- Iron core for the three-phase winding of a grinding spindle's built-in motor: 5.9 N·m up to 7000 rpm, 8.8 N·m at peak.
- Datum: a shoulder in the water-cooled jacket round it, on which the core stands. The jacket's bore is 120 mm and goes on for 130 mm above the shoulder. Below the shoulder it is 116 mm.
- The core must give its heat to the jacket and must never turn in it.
- Rotor: 69 mm outside, four magnet poles, magnets from 5 to 95 mm above the datum. It runs on air films of 20 µm.
- The winding's end turns need 25 mm beyond each end of the core.
- The wire is laid in from the bore.
- Dry, inside a closed housing. One in each machine, 50 machines a year.

Four poles at 7000 rpm make 2 × 117 = 233 Hz in the iron. Solid steel would heat up with eddy currents, so the core is a stack of 0.35 mm sheets, bonded together. At 50 a year they are cut by laser, which saves a punching die.

- **Length:** 100 mm covers the magnets with 5 mm to spare at each end, and leaves 30 mm in the jacket for the upper end turns.
- **Bore:** 70 mm, a gap of 0.5 mm round the rotor. The air films hold the shaft far closer than that.
- **Slots:** 24, two for each pole and phase. They widen outward, so the teeth stay 5.2 to 5.5 mm wide. A 2 mm mouth lets the wires in.
- **Outside:** ground to 120.06 mm and shrunk into the jacket, for close contact that passes the heat. Even 1 MPa of pressure would hold 0.1 × 37,700 N × 0.06 m = 226 N·m.

The part in FreeCAD (millimetres):

```python
"""Motor stator. Its lower end, which stands on the jacket's shoulder, lies at z = 320; z = 0 is the grinding wheel's face."""

import FreeCAD as App
import Part
from FreeCAD import Vector

SHRINK = 0.06
STATOR_D = 120
STATOR_BORE = 70
CORE_Z = (320, 420)
SLOT_COUNT = 24
SLOT_R = (37.5, 50)
SLOT_HALF = (2.3, 3.8)
SLOT_MOUTH = 2

Z = Vector(0, 0, 1)


def sleeve(bore, d, zs):
    base, height = Vector(0, 0, zs[0]), zs[1] - zs[0]
    return Part.makeCylinder(d / 2, height, base).cut(Part.makeCylinder(bore / 2, height, base))


def stator_slots():
    (inner, outer), (narrow, wide) = SLOT_R, SLOT_HALF
    mouth, mouth_half = STATOR_BORE / 2 + 1 - SLOT_MOUTH, SLOT_MOUTH / 2
    points = [
        (mouth, -mouth_half),
        (inner, -mouth_half),
        (inner, -narrow),
        (outer, -wide),
        (outer, wide),
        (inner, narrow),
        (inner, mouth_half),
        (mouth, mouth_half),
    ]
    wire = Part.makePolygon([Vector(x, y, CORE_Z[0]) for x, y in points + points[:1]])
    slot = Part.Face(wire).extrude(Z * (CORE_Z[1] - CORE_Z[0]))
    return [slot.rotated(Vector(0, 0, 0), Z, i * 360 / SLOT_COUNT) for i in range(SLOT_COUNT)]


core = sleeve(STATOR_BORE, STATOR_D + SHRINK, CORE_Z)
core = core.cut(stator_slots())

result = core
Part.show(result)
```
